- Pointer that shows, through a slot in a cabinet's front, how much weight a spring unit is taking off a patient.
- It rides on the front edge of a plate that moves up and down by 290 mm, at up to 250 mm/s.
- That edge has two M5 threads, 36 mm apart on a level line. Datum: midway between them.
- The slot is 9 mm wide, centred 92 mm to the side. In the zero position its mark is 15.5 mm above the datum.
- Marks are 29 mm apart, from 0.25 to 0.54 m above the floor; staff read it from standing height.
- The slot's sheet is 2 mm thick, and its inner face stands 42 mm in front of the plate's edge. The depth between them is free, for pointer and screw heads.
- No load but its own weight. Dry cabinet.
- 60 a year.

The pointer is laser-cut from 3 mm steel sheet, and its arm takes a step of 36 mm toward the slot, by two upright 90 degree bends about 45 mm to the side. A flat pointer isn't enough: edge and slot are parallel, but its face runs 39 mm behind the slot's sheet, and so 41 mm behind the face of the marks. Eyes 1.6 m up and 1 m away look down on a mark at 0.4 m by 1.2 mm per mm, so a flat pointer seems 41 x 1.2 = 49 mm too high, or 1.7 marks. Near the top of its travel it vanishes behind the sheet.

With the step, the tip runs 3 mm behind the sheet, and the error falls to 5 x 1.2 = 6 mm, a fifth of a mark. At the very top of its travel, nearly half of the pointer's band still shows. So close behind an open 9 mm slot, it could crush a fingertip against the slot's end. The slot must therefore be closed too. The designer of the cabinet's front is asked for a strip of 1 mm clear polycarbonate, glued over it on the outside, which leaves the 3 mm free. The slot is 290 + 9 = 299 mm long, so a strip of 18 x 308 mm laps it by 4.5 mm all round. Until that strip is on, the plate mustn't be driven with this pointer behind the slot.

Its root is a bar with 9 mm end radii round two 5.5 mm holes, 36 mm apart. Two screws keep it from turning, which a single one wouldn't at this reach. From there it tapers to a tip of 4 mm radius, centred 98 mm to the side and 15.5 mm up. The tip thus lies 6 mm past the slot's middle, so the pointer fills the slot's full 9 mm width and shows as one short band. That band is about 9 mm high, a third of the distance between marks.

At the root, sheet and button heads together take about 6 of the 42 mm of depth. Red paint makes the band stand out in a dark slot.

CAD program (CadQuery, mm):

```python
"""Relief flag: X to the side, Y up, the slot toward -Z. The brief's datum lies at (0, 362.5, 3); the root's face at Z = 3 lies on the plate's edge, the tip's face at Z = -36 looks through the slot."""

import math
import cadquery as cq


def polar(radius, angle, centre=(0, 0)):
    return centre[0] + radius * math.cos(math.radians(angle)), centre[1] + radius * math.sin(math.radians(angle))


def heading(a, b):
    return math.degrees(math.atan2(b[1] - a[1], b[0] - a[0]))


CLEAR = {3: 3.4, 4: 4.5, 5: 5.5, 6: 6.6, 8: 9, 10: 11, 12: 13.5}  # ISO 273
SLIDE_PLATE_T = 15
SPRING_PLATE_Z = 355
RELIEF_SCALE = (92, 378)  # y, z
FLAG_SCREWS = (-18, 18)
FLAG_T = 3
FLAG_STEP, FLAG_BEND = (45, 36), 3  # the arm's step toward the slot: how far to the side, and how deep; its bends' inside radius


def wrap(workplane, circles):
    """The outline of a band, laid anticlockwise round the circles (x, y, radius)."""
    pairs = list(zip(circles, circles[1:] + circles[:1]))
    ways = [heading(a, b) - math.degrees(math.acos((a[2] - b[2]) / math.dist(a[:2], b[:2]))) for a, b in pairs]
    outline = workplane.moveTo(*polar(circles[0][2], ways[-1], circles[0]))
    for k, (a, b) in enumerate(pairs):
        if a[2]:
            turn = (ways[k] - ways[k - 1]) % 360 - (360 if a[2] < 0 else 0)
            outline = outline.threePointArc(polar(a[2], ways[k - 1] + turn / 2, a), polar(a[2], ways[k], a))
        if k < len(pairs) - 1:
            outline = outline.lineTo(*polar(b[2], ways[k], b))
    return outline.close()


(y, z), foot = RELIEF_SCALE, SPRING_PLATE_Z + SLIDE_PLATE_T / 2
(side, deep), outer = FLAG_STEP, FLAG_BEND + FLAG_T
first, second = (side - FLAG_T / 2 - FLAG_BEND, -FLAG_BEND), (side + FLAG_T / 2 + FLAG_BEND, outer - deep)  # the bends' centres, as (x, z)

block = wrap(
    cq.Workplane("XY").workplane(offset=-deep),
    [*((x, foot, 9) for x in FLAG_SCREWS), (y + 6, z, 4)],
).extrude(deep + FLAG_T)

# Only the folded sheet's section is left of that block
sheet = wrap(
    cq.Workplane("XZ"),
    [
        (-150, 0, 0),
        (*first, -FLAG_BEND),
        (*second, outer),
        (150, -deep, 0),
        (150, FLAG_T - deep, 0),
        (*second, -FLAG_BEND),
        (*first, outer),
        (-150, FLAG_T, 0),
    ],
).extrude(-2 * z)

screw_holes = (
    cq.Workplane("XY")
    .pushPoints([(x, foot) for x in FLAG_SCREWS])
    .circle(CLEAR[5] / 2)
    .extrude(FLAG_T)
)

result = block.intersect(sheet).cut(screw_holes)
```
